- Lets the owner set a mower's cutting height by hand, and shows the setting.
- Datum: dial axis; z 0 at the floor of the well round the dial, in mm.
- Shaft: acetal peg with one flat, 11 across, flat 4 from the axis, z −5 to +4.5. It stands on a shoulder 15.7 across. At the middle setting the flat faces away from the scale's middle tick.
- Deck: round hole 52.4 in the well's floor, which is 2.5 thick. It is fitted after the knob. A scale of eleven ticks surrounds the hole.
- Lid: flat top at z −9.5.
- Well: 80 × 82 at its rim, 74 × 76 at its floor.
- Turns 300°; 3 N m against the end stops; wet or gloved fingers.
- Must not pull off in use. Rain and sun.
- 60,000 a year.

Wet fingers need something to push against, so a bar 43 mm long and 17 mm wide stands 16 mm above the knob's face. Its ends are rounded, so finger and thumb push on the flat flanks at most 13.5 mm from the axis. At 3 N m that takes about 110 N each.

The round body is 51 mm across and leaves 0.7 mm to the deck's hole. Below the deck it widens to a 56 mm flange. The deck goes on afterwards and traps it, so the press fit on the peg carries torque but need not resist a pull.

The D-shaped bore is 0.1 mm smaller than the peg, which removes play at the flat. PA6-GF30 keeps the bore's edge sharp under torque.

The knob is hollow from below, with walls of about 2 to 3 mm, so that the thick bar doesn't sink. For that the D-shaped bore runs on past the peg, up to z +14.7, and leaves the bar's flanks about 3 mm thick. A round hole above the peg, kept clear of the flat, would be only 7.7 mm wide and leave them 4.5 mm, which can sink. Behind the flat the boss stays about 3.5 mm thick up to the roof, since the core has to pull out past the flat. A groove 0.4 mm deep at one end of the bar points to the scale. The gate sits on the flange, out of sight.

The part in CadQuery (millimetres):

```python
"""Knob. The well's floor, z 0 in the brief, lies at z = 245.5 here."""

import math
import cadquery as cq

KNOB_D, KNOB_FACE, KNOB_BAR, HEIGHT = 51, 247, (17, 43), 263
PIN_DRAFT = 0.55  # degrees, on core pins and ribs
CAM_PEG = (11, 4, 240.5, 250)
KNOB_FLANGE = (56, 240.9, 242.4)


def slope(degrees):
    return math.tan(math.radians(degrees))


def pad(w, l, r, z0, z1, draft=1, inset=0):
    """A block w x l with corner radius r at z0, narrowing toward z1."""

    def outline(by):
        return cq.Sketch().rect(w - 2 * by, l - 2 * by).vertices().fillet(r - by)

    high = z1 - z0
    top = outline(inset + high * slope(draft)).moved(cq.Location(cq.Vector(0, 0, high)))
    return (
        cq.Workplane("XY", origin=(0, 0, z0))
        .placeSketch(outline(inset), top)
        .loft(ruled=True)
    )


def post(d, z0, z1, draft=0.5):
    """A round post or pin, d across at z0, narrowing toward z1."""
    high = z1 - z0
    cone = cq.Solid.makeCone(d / 2, d / 2 - high * slope(draft), high, cq.Vector(0, 0, z0))
    return cq.Workplane(obj=cone)


def keyed(d, flat, z0, z1, draft):
    """A round peg or bore with one flat, that far from its axis toward +y."""
    kept = (
        cq.Workplane("YZ")
        .polyline([(-d, z0), (flat, z0), (flat - (z1 - z0) * slope(draft), z1), (-d, z1)])
        .close()
        .extrude(d, both=True)
    )
    return post(d, z0, z1, draft).intersect(kept)


def make_knob():
    (w, l), (d, flat, seat, _) = KNOB_BAR, CAM_PEG
    knob = (
        post(*KNOB_FLANGE, 2)
        .union(post(KNOB_D, KNOB_FLANGE[2], KNOB_FACE, 2))
        .union(pad(w, l, w / 2 - 0.5, KNOB_FACE, HEIGHT, 2))
    )
    knob = knob.faces(">Z").edges().fillet(2)
    knob = (
        knob.cut(post(KNOB_D - 4, KNOB_FLANGE[1], KNOB_FACE - 2, 2))
        .cut(pad(w, l, w / 2 - 0.5, KNOB_FACE - 2, HEIGHT - 2.8, 2, 2.7))
        .union(post(d + 3.4, seat, HEIGHT - 1.5, -0.6))
        .cut(keyed(d - 0.1, flat - 0.05, seat, HEIGHT - 2.8, PIN_DRAFT))  # on past the peg, so that the bar's flanks stay thin
    )
    mark = cq.Workplane("XY", origin=(0, -11, HEIGHT - 0.4)).box(1.4, 12, 1.4, centered=(True, True, False))
    return knob.cut(mark)


result = make_knob()
```
